This is the wall that carries a drone's motor in the nose of its plastic fuselage. Measured from the motor's axis, the shell's inside reaches 41 mm up, 85 mm down and 68 mm to each side, widest 17 mm below the axis. The motor's cross-shaped mount is fixed by four M4 screws on a 62 mm circle, at 45° to the upright, with arms 11 mm wide. The heads of the motor's own four M4 screws, 7 mm wide and 4 mm high, stand out behind the mount on a 30 mm circle at the same angles. A ring that holds the nose cap is bonded into the shell against the wall's front face; it is 5 mm thick all round. Thrust is 70 N and peak torque 2.4 N m. Cooling air that has passed the motor must carry on aft between the arms, and water must be able to run along the keel. Three motor leads of 3.5 mm and a sensor lead of 2 mm pass through the wall side by side, 35 mm below the axis. 400 a year.

Thrust and torque are small: 2.4 N m on a 31 mm radius is 19 N a screw. What sets the thickness is the threads, since wood won't hold an M4 that is undone now and then. I use 6 mm birch plywood, so that flanged inserts sit in it over their full length, in 7.2 mm holes.

The outline follows the shell with room for glue, and is laser-cut in one pass with everything else. Air goes through a 40 mm hole on the axis, which clears the motor screws' heads by 1.5 mm, a slot of 84 by 22 mm across it and another that runs 42 mm down and also takes the leads. These lie between the mount's arms and leave 7 mm of wood round each insert. Water gets by at the keel through a slot 10 mm wide that runs 12 mm up from the wall's edge. The nose ring in front of it stands 5.8 mm up from the same edge, and would shut a plain round notch of 10 mm, which is only 5 mm high; the slot leaves 6.2 mm open above the ring.

CAD program (CadQuery, mm):

```python
"""Firewall. The piece lies with x to the right, y up and z aft from its front face; the motor's axis is at x = 0, y = 190.
The hull's functions count x aft, y to the right and z up."""

import math
import cadquery as cq

HULL = [(-446, 27, 163, 190, 217, 2.0, 2.0), (-436, 38, 150, 186, 223, 2.0, 2.0), (-418, 51, 133, 180, 229, 2.0, 2.0),
        (-392, 63, 114, 174, 232, 2.0, 2.0), (-342, 79, 85, 172, 233, 2.2, 2.1), (-276, 87, 53, 168, 233, 2.4, 2.3),
        (-200, 90, 30, 165, 233, 2.5, 2.6), (-100, 91, 15, 162, 233, 2.5, 2.9), (0, 92, 7, 160, 233, 2.5, 3.0),
        (120, 93, 3, 160, 226, 2.5, 3.0), (240, 91, 3, 162, 209, 2.6, 3.0), (320, 86, 9, 165, 199, 2.8, 3.0),
        (400, 79, 22, 167, 195, 2.8, 2.9), (480, 69, 44, 169, 194, 2.8, 2.7), (560, 57, 70, 171, 194, 2.8, 2.5),
        (650, 47, 93, 172, 193, 2.7, 2.4), (750, 38, 111, 173, 193, 2.6, 2.3), (850, 31, 126, 174, 192, 2.5, 2.3),
        (950, 28, 141, 174, 191, 2.4, 2.2), (1025, 26, 152, 174, 191, 2.3, 2.2), (1054, 20, 159, 174, 188, 2.1, 2.1),
        (1070, 8, 168, 174, 180, 2.0, 2.0)]
HULL_WALL = 1.5
SEAM_DRAFT = math.tan(math.radians(1.5))  # the halves leave their tools
BOND = 0.15
THRUST_Z = 190


def smooth(rows, x):
    """The row at x, on curves through the rows that never overshoot them."""
    k = min(max(sum(r[0] <= x for r in rows) - 1, 0), len(rows) - 2)
    rate = lambda i, j: (rows[i + 1][j] - rows[i][j]) / (rows[i + 1][0] - rows[i][0])

    def slope(i, j):
        p, q = rate(max(i - 1, 0), j), rate(min(i, len(rows) - 2), j)
        return 2 * p * q / (p + q) if p * q > 0 else 0

    return [hermite(x, rows[k][0], rows[k][j], slope(k, j), rows[k + 1][0], rows[k + 1][j], slope(k + 1, j)) for j in range(1, len(rows[0]))]


def hermite(x, x0, a, p, x1, b, q):
    h, t = x1 - x0, (x - x0) / (x1 - x0)
    return (1 + 2 * t) * (1 - t) ** 2 * a + t * (1 - t) ** 2 * h * p + t * t * (3 - 2 * t) * b + t * t * (t - 1) * h * q


def steps(a, b, n):
    return [a + (b - a) * k / n for k in range(n + 1)]


def hull_skin(x, angle):
    half, keel, mid, back, above, below = smooth(HULL, x)
    c, s = math.cos(math.radians(angle)), math.sin(math.radians(angle))
    n, high = (above, back - mid) if s > 0 else (below, mid - keel)
    r = (abs(c) ** n + abs(s) ** n) ** (-1 / n)
    return cq.Vector(x, half * r * c, mid + (high - SEAM_DRAFT * half * r * abs(c)) * r * s)


def hull_normal(x, angle):
    along, round_ = hull_skin(x + 0.5, angle) - hull_skin(x - 0.5, angle), hull_skin(x, angle + 0.05) - hull_skin(x, angle - 0.05)
    return round_.cross(along).normalized()


def hull_point(x, angle, inset=0.0):
    """A point of the station at x, that deep under the skin. Angle 0 is the right side, 90 the back."""
    n = hull_normal(x, angle)
    return hull_skin(x, angle) - cq.Vector(0, n.y, n.z) * (inset / (n.y ** 2 + n.z ** 2))


INSIDE = HULL_WALL + BOND
PLY_THICK = 6
DRAIN = (10, 12)  # the keel slot's width and height; the nose ring covers its lowest 5.8
FIREWALL_X = -374
MOTOR_CIRCLE = 30
MOUNT_CIRCLE = 62
MOUNT_ANGLES = (45, 135, 225, 315)
AIR_WAY = (22, 42)


def station(x, thick):
    """A frame that fits the shell at both of its faces. A slot at the keel is for water."""
    def nearest(a):
        points = [hull_point(at, a, INSIDE) for at in (x, x + thick)]
        p = min(points, key=lambda p: math.hypot(p.y, p.z - smooth(HULL, x)[2]))
        return p.y, p.z

    right, left = [[nearest(a) for a in steps(start, start + 180, 24)] for start in (-90, 90)]
    frame = (
        cq.Workplane("XY")
        .spline(right, parameters=list(range(len(right))))
        .spline(left, parameters=list(range(len(left))))
        .close()
        .extrude(thick)
    )
    drain = cq.Workplane("XY", origin=(0, right[0][1], 0)).slot2D(2 * DRAIN[1], DRAIN[0], 90).extrude(thick)
    return frame.cut(drain)


INSERT_HOLE = {3: 5.2, 4: 7.2, 6: 9.2}

(width, reach), top = AIR_WAY, THRUST_Z + AIR_WAY[0] / 2
low = THRUST_Z - reach
across = (
    cq.Workplane("XY", origin=(0, top - width / 2, 0))
    .box(2 * reach, width, PLY_THICK, centered=(True, True, False))
    .edges("|Z").fillet(8)
)
down = (
    cq.Workplane("XY", origin=(0, (low + top) / 2, 0))
    .box(width, top - low, PLY_THICK, centered=(True, True, False))
    .edges("|Z").fillet(8)
)

motor_hole = cq.Workplane("XY", origin=(0, THRUST_Z, 0)).circle((MOTOR_CIRCLE + 10) / 2).extrude(PLY_THICK)
mount_holes = (
    cq.Workplane("XY", origin=(0, THRUST_Z, 0))
    .polarArray(MOUNT_CIRCLE / 2, MOUNT_ANGLES[0], 360, len(MOUNT_ANGLES))
    .circle(INSERT_HOLE[4] / 2)
    .extrude(PLY_THICK)
)

result = station(FIREWALL_X, PLY_THICK).cut(across).cut(down).cut(motor_hole).cut(mount_holes)
```
